A check valve in a brake manifold has an 11 mm ball on a 90 degree seat, over a 7 mm hole. This piece limits the ball's lift and carries its spring.
- Datum: the plane of the seat cone's 9 mm mouth. The shut ball's top is 8.8 mm above it.
- The chamber is 12.5 mm wide. A screwed plug closes it; its flat tip, 12 mm across, is 17.5 mm above the datum.
- Spring: 7.6 mm outside, 6.4 inside, 11.5 free, about 3 mm when solid. It should be 8.25 mm long with the ball shut.
- The open gap at the seat must be larger than the 7 mm hole, and the spring must not go solid.
- Flow up to 70 L/min, which presses the ball against the stop with up to about 150 N.
- Two valves in each product: 6,000 pieces a year.

The load is only 150 N, so a plain piece turned from free-cutting bar will do. It is a disc with a stem, and it stands loose on the plug's tip, held there by the spring.

The lift is set at 3.5 mm. The gap between the ball and the seat's mouth is then about 2.6 mm wide, some 60 mm² against the hole's 38 mm². The spring closes to 4.75 mm, well short of solid.

With the ball lifted, 5.2 mm is left below the plug. The disc takes 1.5 mm of it and the stem 3.7 mm. That split also gives the spring its 8.25 mm when the ball is shut.

The disc is 12 mm across, so it drops into the 12.5 mm chamber and cannot stray far from centre. The stem is 6 mm, which guides the spring from inside with 0.2 mm all round, and its flat end stops the ball, which will bed in slightly.

The model, in OpenSCAD:

```openscad
// Ball stop. z = 0 is the disc's face that carries the spring, 16 mm above the seat's mouth;
// z points from the plug to the ball, so the brief's "above" is down here.

$fn = 96;

STUD = 11;
CHECK_BALL = 11;
CHECK_CONE = 9;
CHECK_LIFT = 3.5;
CHECK_SHORT = 28.5;
BALL_RISE = CHECK_BALL / sqrt(2) - CHECK_CONE / 2;
STOP_D = 12;
STOP_BASE = 1.5;
STOP_STEM_D = 6;
STOP_STEM = CHECK_SHORT - STUD - STOP_BASE - CHECK_LIFT - CHECK_BALL / 2 - BALL_RISE;
eps = 0.01;

// it stands on the plug and carries the spring
union() {
    translate([0, 0, -STOP_BASE])
        cylinder(d = STOP_D, h = STOP_BASE);
    translate([0, 0, -eps])
        cylinder(d = STOP_STEM_D, h = STOP_STEM + eps);
}
```
